A side beam of a printer's gantry rests near its rear end on a strut from the frame. This piece lies between the two. The frame is welded and not machined, so the beam must be adjustable before it is fixed for good.

Requirements, from a datum in the middle of the seat:

- Beam above: 80 mm wide, running along y, with M6 threads in its underside at x = ±18 and y = ±90 mm.
- A 3 mm layer of resin is cast between beam and seat after setting.
- Adjustment: 2.5 mm each way, level.
- Washers 17 mm across and 3 mm thick go under the screw heads.
- Strut below: steel tube 60 mm wide, crossing at 45° under the datum.
- Load: about 1.3 kN down, with the gantry at its rear end.
- Indoors; 20 a year.

A flat plate does this, sawn from S235 bright bar and welded to the strut. Its four holes are 11 mm: an M6 screw then moves 2.5 mm each way, and the 17 mm washer still covers the hole.

The plate is as wide as the beam, 80 mm. It is 220 mm long, so that a washer shifted to its limit, 101 mm from the middle, still lies fully on it.

The strut supports only a diagonal band, and the ends hang over. If half the load stood 50 mm beyond the strut, the bending stress would be 650 x 50 / (80 x 12² / 6) = 17 MPa. A thickness of 12 mm is thus ample, and resists distortion in welding.

The holes are drilled after welding. Their centres lie at least 20 mm from the strut's sides, so the screws can be reached from below.

The model, in build123d:

```python
"""Beam seat."""

from build123d import *

FLOAT_HOLE = 11
Y_BEAM_W = 80
SEAT_LENGTH = 220
SEAT_T = 12
SEAT_HOLES = [(x, y) for x in (-18, 18) for y in (-90, 90)]


def on_z(z, points, way=1):
    """Seats at (x, y) on a face that looks along z."""
    return [Location(Plane((x, y, z), z_dir=(0, 0, way))) for x, y in points]


def block(x0, x1, y0, y1, z0, z1, mode=Mode.ADD):
    with Locations((x0, y0, z0)):
        Box(x1 - x0, y1 - y0, z1 - z0, align=Align.MIN, mode=mode)


def bore(seats, diameter, depth):
    with Locations(*seats):
        Cylinder(diameter / 2, depth, align=(Align.CENTER, Align.CENTER, Align.MAX), mode=Mode.SUBTRACT)


with BuildPart() as seat:
    block(-Y_BEAM_W / 2, Y_BEAM_W / 2, -SEAT_LENGTH / 2, SEAT_LENGTH / 2, -SEAT_T, 0)
    bore(on_z(0, SEAT_HOLES), FLOAT_HOLE, SEAT_T)

result = seat.part
```
